Four microswitches in a circuit breaker's spring mechanism are each held by two M3 screws, which pass through the switch and a steel panel 4 or 6 mm thick into this part on the panel's far face. The screws stand 22.2 mm apart along the switch and 10.3 mm across it, in panel holes of 5 mm, so that the switch can be shifted up to 1 mm any way to set its switching point; they reach at least 3.7 mm beyond the panel, and must be tightened from the switch's side alone and hold through the shock of every operation. Behind two of the switches other parts swing, the nearer 13.5 mm from the panel's face; the breaker works indoors, and 600 parts are needed a year.

Both threads are in one piece because the two screws then keep it from turning, and nobody has to hold a nut while they are tightened.

The holes lie 24.5 mm apart on the diagonal, so a straight strip with round ends joins them with the least metal. 

The width comes from the 5 mm panel holes. With the switch shifted by 1 mm, a hole's edge lies 2.5 + 1 = 3.5 mm from the screw's axis. The strip is 8 mm wide and reaches 4 mm, so it still bears all round. A plain M3 nut, 5.5 mm across flats, reaches only 2.75 mm and could tip into the hole.

At 4 mm thick, it takes the whole 3.7 mm of the shorter screw reach, about seven turns of thread. Mild steel S235 is cut by laser, which needs no tool for 600 a year, then tapped M3 and zinc plated. Nothing locks the threads, so their hold under shock is to be tested.

CAD program (OpenSCAD, mm):

```openscad
// Nut plate.

$fn = 96;

SWITCH_HOLES = [[-11.1, 5.15], [11.1, -5.15]];
NUT_PLATE_W = 8;
NUT_PLATE_T = 4;
HOLE_D = 3;
eps = 0.01;

module nut_plate() {
    difference() {
        translate([0, 0, -NUT_PLATE_T])
            linear_extrude(NUT_PLATE_T)
                hull()
                    for (p = SWITCH_HOLES)
                        translate(p) circle(d = NUT_PLATE_W);

        for (p = SWITCH_HOLES)
            translate([p[0], p[1], -NUT_PLATE_T - eps])
                cylinder(d = HOLE_D, h = NUT_PLATE_T + 2 * eps);
    }
}

nut_plate();
```
